This is the foremost buoyancy block of an underwater vehicle, right inside its round nose. It stands on a flat foam disc of 155 mm radius.

Datum: the middle of its flat base; heights run forward.
- The nose skin is a sphere of 166 mm inside radius, whose centre lies 50 mm behind the base.
- Two M8 rods come through the base at 72 mm to either side and end 37 mm above it. Their nuts, on 24 mm washers, clamp the whole stack, and are tightened from the front.
- Four screws behind the stack must be reached by a straight driver through a way 84 mm wide, everything lower than 110 mm below the axis.
- Depth 2,000 m; lift counts.
- The shop's lathe swings about 280 mm.
- Two a year.

The block has to fill a spherical nose, so it is turned, from syntactic foam of 0.38 g/cm³ that is rated for 2,000 m.

The lathe sets the diameter: 276 mm. A straight collar of 37 mm is followed by a dome 76 mm high. At the collar's front edge the skin's radius is 141 mm and the foam's 138; at the tip 3 mm are left. So the dome fills the nose closely without touching the skin. Beside the collar the gap widens to 20 mm at the base, where the skin's radius is 158 mm; that foam is lost to the lathe's swing.

The rods end deep inside the dome. Pockets of 32 mm diameter take washer and socket wrench. They stop 23 mm above the base, which leaves that much foam under the washers and lets the rods stand through their nuts.

A notch 84 mm wide, with its roof 110 mm below the axis, runs the full length for the driver. It costs little foam, as it only cuts the rim. Pockets, holes and notch are made after turning.

The model, in CadQuery:

```python
"""Nose foam."""

import math

import cadquery as cq

FOAM_R = 165
FOAM_HOLE = 11
FOAM_ROD_Y = 72
DOME_POCKET, DOME_BORE = 90, 32  # nut pockets in the dome: depth from the tip, diameter
DOME_R = 138
NOSE_FOAM = (37, 76)
BOW_SCREW_WAY = (42, -110)  # a straight driver reaches the four screws behind the stack: half width and roof of its way through the foam


def both(y, z):
    return [(-y, z), (y, z)]


def bow_screw_way(height):
    return (
        cq.Workplane("XY")
        .center(0, BOW_SCREW_WAY[1] - FOAM_R / 2)
        .rect(2 * BOW_SCREW_WAY[0], FOAM_R)
        .extrude(height)
        .edges("|Z")
        .fillet(10)
    )


def foam_dome(collar, height):
    top = collar + height
    r = (DOME_R**2 + height**2) / (2 * height)  # sphere that is level at the tip
    a = math.asin(DOME_R / r) / 2
    return (
        cq.Workplane("XZ")
        .lineTo(DOME_R, 0)
        .lineTo(DOME_R, collar)
        .threePointArc((r * math.sin(a), top - r + r * math.cos(a)), (0, top))
        .close()
        .revolve(360, (0, 0), (0, 1))
        .copyWorkplane(cq.Workplane("XY", origin=(0, 0, top)))
        .pushPoints(both(FOAM_ROD_Y, 0))
        .cboreHole(FOAM_HOLE, DOME_BORE, DOME_POCKET)
    )


result = foam_dome(*NOSE_FOAM).cut(bow_screw_way(sum(NOSE_FOAM)))
```
